Each propeller of a spraying drone has two blades that fold by hand, and this piece joins them to the motor. With the motor's seat and shaft axis as datum, the motor offers a 36 mm seat, a 5.95 mm pilot, and four M3 threads on a 28 mm circle at 60, 120, 240 and 300° from the line of the blades. The blades pivot 28 mm either side of the axis. Their eyes are 8.2 mm in bore and 8 mm thick, their roots 24 mm wide, and a 1 mm washer of 9.6 mm bore lies on each face. Above these come a wave washer in a 0.7 mm gap and a 1.9 mm strap with 6 mm holes, held by M4 screws. Blades must stop at about 90° each way. At 5,700 rpm each pulls outwards with 1.7 kN. The yearly number is 1,200.

The 1.7 kN pull acts 5 mm above the root of each pivot. An 8 mm post, drilled for its M4 thread, would see about 175 MPa if it stood alone. I therefore mill plate and posts as one piece of 7075-T6, and let the strap tie the post tops.

The posts rise 10.7 mm above a 4 mm plate: 8 mm of eye, two washers and the 0.7 mm gap. The strap is screwed hard on their shoulders, round 5.9 mm noses, so tightening it does not jam the blades. The post roots are rounded 0.75 mm against fatigue, and the washers' 9.6 mm bore clears the rounding.

A block 31.7 mm long and 12 mm wide stands between the posts. It ends 0.15 mm clear of a folded blade's flank, so the flank meets it just past a right angle either way. The plate widens to 34 mm in the middle for the four motor screws.

The part in build123d (millimetres):

```python
"""Propeller yoke."""

import functools
import math
from build123d import *

PITCH = {3: 0.5, 4: 0.7, 5: 0.8, 6: 1.0}
CLEAR = {3: 3.4, 4: 4.5, 5: 5.5, 6: 6.6}
PROP_PCD = 28
PROP_PILOT = 6
PIVOT_R = 28
POST_D = 8
YOKE_T, YOKE_W, YOKE_PAD = 4, 20, (24, 34)
ROOT_R = 12
WASHER_T = 1
ROOT_T = 8
YOKE_BLOCK = (2 * (PIVOT_R - ROOT_R - 0.15), 12)  # the folded blades' stop
WAVE_GAP = 0.7
POST_H = ROOT_T + 2 * WASHER_T + WAVE_GAP
STRAP_T = 1.9
STRAP_HOLE = 6
POST_NOSE_D, POST_NOSE, POST_TAP = STRAP_HOLE - 0.1, STRAP_T - 0.3, 11
YOKE_H = YOKE_T + POST_H
POST_FILLET = 0.75
PROP_SCREWS = [(PROP_PCD / 2 * math.cos(math.radians(a)), PROP_PCD / 2 * math.sin(math.radians(a))) for a in (60, 120, 240, 300)]
UP = (Align.CENTER, Align.CENTER, Align.MIN)


def polar(r, angle):
    return r * math.cos(math.radians(angle)), r * math.sin(math.radians(angle))


def turned(outside, inside=None, axis=Axis.Z):
    """Half section of a round piece; outside and inside are rows of (place along the axis, diameter), both rising."""
    rows = [*outside, *reversed(inside or [(outside[0][0], 0), (outside[-1][0], 0)])]
    rows = [row for k, row in enumerate(rows) if row != rows[k - 1]]
    with BuildSketch(Plane.XZ) as half:
        Polygon(*[(d / 2, s) if axis == Axis.Z else (s, d / 2) for s, d in rows], align=None)
    return half.sketch


def drill_depth(m, depth):
    """A blind thread is drilled three pitches deeper."""
    return depth + 3 * PITCH[m]


@functools.cache
def tapped(m, depth):
    """The room of a blind tapped hole, from z = 0 down."""
    core, deep = m - PITCH[m], drill_depth(m, depth)
    with BuildPart() as hole:
        revolve(turned([(-deep - 0.3 * core, 0), (-deep, core), (-depth, core), (-depth, m), (0, m)]), Axis.Z)
    return hole.part


def concave(sketch):
    """The hollow corners of a sketch's outline."""
    face = sketch.faces()[0]
    ring = lambda v: sum(face.is_inside(Vector(v) + Vector(*polar(0.3, a))) for a in range(5, 360, 10))
    return [v for v in face.outer_wire().vertices() if ring(v) > 19]


PIVOTS = [(PIVOT_R, 0), (-PIVOT_R, 0)]


def yoke_plan():
    with BuildSketch() as plan:
        SlotCenterToCenter(2 * PIVOT_R, YOKE_W)
        RectangleRounded(*YOKE_PAD, 3)
        fillet(concave(plan.sketch_local), 3.5)
    return plan.sketch


with BuildPart() as yoke:
    extrude(yoke_plan(), amount=YOKE_T)
    with BuildSketch():
        Rectangle(*YOKE_BLOCK)
        with Locations(*PIVOTS):
            Circle(POST_D / 2)
    extrude(amount=YOKE_H)
    floor = yoke.faces().filter_by(Plane.XY).sort_by(Axis.Z)[1]
    fillet([edge for root in floor.inner_wires() for edge in root.edges()], POST_FILLET)
    with Locations(*[(x, y, YOKE_H) for x, y in PIVOTS]):
        Cylinder(POST_NOSE_D / 2, POST_NOSE, align=UP)
    with Locations(*[(x, y, YOKE_H + POST_NOSE) for x, y in PIVOTS]):
        add(tapped(4, POST_TAP), mode=Mode.SUBTRACT)
    with Locations(*PROP_SCREWS):
        Hole(CLEAR[3] / 2)
    Hole(PROP_PILOT / 2)

result = yoke.part
```
